The robot's two rear wheels share a beam that swings a little about a pin across its middle, so that all four wheels touch an uneven floor. The same beam has to be dead weight against the outstretched arms: at least 18 kg, please.

Datum is the pin's axis. Two bought flanged bushes run on the 20 mm pin: 26 mm outside, 17 mm long behind a flange of 32 × 3. The chassis walls on either side are 66.6 mm apart. A plate that carries the wheels lies on top, 45 mm above the axis. Its M8 screws reach 17 mm further down, at ±230 mm along and ±16 across, and at ±100 on the centreline. The wheels steer about axes at ±325 mm and sweep a 70 mm radius. Room below ends 60 mm under the axis. Each wheel brings up to 1 kN. We need 40 a year.

Weight sets the size here, because strength comes for free. I use most of the room for solid steel: bright S235 flat bar of 90 × 60, sawn to 490 mm, which comes to 20.5 kg. A welded hollow beam would carry the load too, but would then need ballast added.

The 60 mm width plus two 3 mm bush flanges leaves 0.3 mm of play to each wall. The ends stop at 245 mm, 10 mm clear of the wheels' sweep. The pin's bore is 26 mm, right through at mid-height, with 0.8 mm chamfers to start the bushes.

At the bore, the weakest section, 1 kN × 325 mm / 79,000 mm³ gives 4 MPa. Six blind M8 threads, 21 mm deep, take the plate's screws. Bright bar is straight enough for the plate to lie on without milling, so only boring and tapping remain.

The model, in CadQuery:

```python
"""Rocker beam. The rear wheels' swing axle, on which all four bear on a floor 6 out of plane. It is solid bar, and balances the arms. The origin lies on the pin's axis, in the beam's middle; x points up, y along the pin and z along the beam."""

import cadquery as cq

PITCH = {8: 1.25}
ROCKER_W, ROCKER_H, ROCKER_L = 60, 90, 490
ROCKER_SCREWS = [(230, -16), (230, 16), (100, 0)]
ROCKER_BUSH_D = 26


def tap(body, plane, points, d, depth):
    """Threads at their major diameter; a blind one is drilled three pitches deeper."""
    return (
        body.copyWorkplane(plane)
        .pushPoints(points)
        .cboreHole(d - PITCH[d], d, depth, depth + 3 * PITCH[d])
    )


beam = (
    cq.Workplane("XY")
    .box(ROCKER_H, ROCKER_W, ROCKER_L)
    .faces(">Y")
    .workplane()
    .hole(ROCKER_BUSH_D)
    .edges("%CIRCLE")
    .chamfer(0.8)
)

top = cq.Workplane("YZ", origin=(ROCKER_H / 2, 0, 0))
rocker_screws = [(y, side * x) for side in (-1, 1) for x, y in ROCKER_SCREWS]
beam = tap(beam, top, rocker_screws, 8, 21)

result = beam
```
